- A cartridge carries a shaft with a bevel gear into a robot's hand. This part, under the cartridge's flange, sets how deep the gear meshes.
- Flange: 84 mm across, in an 85 mm recess. Pilot below it: 56 mm.
- Four M4 screws pass through, on a 69 mm circle at 45°.
- The nominal gap between flange and seat is 2 mm. Castings and gears vary, so each robot needs its own setting, to a few hundredths.
- The gears are a 1 : 1 pair with straight teeth and 20° pressure angle.
- The screws clamp it; grease lies all round.
- Needed: 300 a year, fitted once and kept with its cartridge.

Each hand needs its own thickness. A pack of foils would do, but adds soft joints under the flange and gets mixed up in service. One solid ring, ground to the measured gap, stays with its cartridge.

It starts from sheet thicker than 2 mm, cut by laser and then ground on both faces so they are flat and parallel. Taking off 0.05 mm changes the backlash by 2 × 0.05 × tan 20° × sin 45° = 0.026 mm, fine enough for this mesh.

The ring is 83 mm outside, 1 mm clear of the recess all round, and 56.6 mm inside, so it never disturbs the pilot. Four 4.5 mm holes pass the screws, and the metal reaches under almost the whole flange. Mild steel grinds easily and sees only clamping.

CAD program (OpenSCAD, mm):

```openscad
// Cartridge shim. Ground to the thickness that sets the last mitre pair.

$fn = 192;

CLEARANCE_4 = 4.5;  // ISO 273, medium

CARTRIDGE_D = 56;  // pilot's diameter
CARTRIDGE_FLANGE = 84;  // flange's diameter
CARTRIDGE_SHIM = 2;  // nominal thickness
CARTRIDGE_BOLT_R = 34.5;  // radius of the screws' circle

eps = 0.01;

module ring(r, count, start = 0) {
    for (k = [0 : count - 1])
        rotate([0, 0, start + 360 * k / count])
            translate([r, 0, 0])
                children();
}

module shim() {
    difference() {
        cylinder(r = CARTRIDGE_FLANGE / 2 - 0.5, h = CARTRIDGE_SHIM);

        translate([0, 0, -eps])
            cylinder(r = CARTRIDGE_D / 2 + 0.3, h = CARTRIDGE_SHIM + 2 * eps);

        ring(CARTRIDGE_BOLT_R, 4, 45)
            translate([0, 0, -eps])
                cylinder(d = CLEARANCE_4, h = CARTRIDGE_SHIM + 2 * eps);
    }
}

shim();
```
